Glasses that are worn for hours rest on two of these, one each side of the nose.

- Each slips over a closed oblong loop of 1 mm round wire. Measured from the loop's centre, the loop reaches 4 mm up and down and 2.4 mm to each side. The wire that carries it arrives at the top.
- The pad must go on by hand, stay on in wear, and come off for washing.
- It bears on skin with sweat and oil, and should spread the load below the loop's centre, where the nose widens.
- The same part should fit left and right.
- It should hardly show.
- 40,000 a year.

Soft, washable and nearly invisible points to clear silicone, pressed and cured in a heated mould round a blade that forms the pocket.

The pocket copies the loop's outline, 8 x 4.8 mm, but is only 0.8 mm thick for 1 mm wire, so the walls squeeze it. The mouth at the top is 3.8 mm wide. It has to stretch by about a quarter to pass the 4.8 mm loop, and then closes behind it.

Outside, the pad is 11 x 7 x 2.2 mm. That leaves 0.7 mm of silicone over each face of the pocket and 1.1 mm at its sides. The body is set 1.4 mm below the loop's centre, which puts the extra bearing area low on the nose. Edges are rounded by 0.8 mm for the skin. Both faces are alike, so one mould makes left and right.

The model, in CadQuery:

```python
"""Nose pad, drawn flat about the loop's centre: x runs down the nose, y across the pad and z through its thickness."""

import cadquery as cq

SQUEEZE = 0.2  # silicone pockets are this much thinner than the metal in them
WIRE_D = 1
LOOP_R = 1.9
LOOP_L = 3.2
PAD_L, PAD_W, PAD_CORNER, PAD_DROP = 11, 7, 3.2, 1.4
PAD_T, PAD_EDGE = 2.2, 0.8


def pad_pocket():
    # the room for the arm's loop, with a narrower mouth
    thickness = WIRE_D - SQUEEZE
    loop_h = 2 * LOOP_R + WIRE_D
    mouth = cq.Workplane("XY").box(PAD_L, 2 * LOOP_R, thickness).translate((-PAD_L / 2, 0, 0))
    return (
        cq.Workplane("XY")
        .slot2D(LOOP_L + loop_h, loop_h)
        .extrude(thickness / 2, both=True)
        .union(mouth)
    )


pad = (
    cq.Workplane("XY")
    .box(PAD_L, PAD_W, PAD_T)
    .edges("|Z")
    .fillet(PAD_CORNER)
    .faces("|Z")
    .edges()
    .fillet(PAD_EDGE)
    .translate((PAD_DROP, 0, 0))
    .cut(pad_pocket())
)

result = pad
```
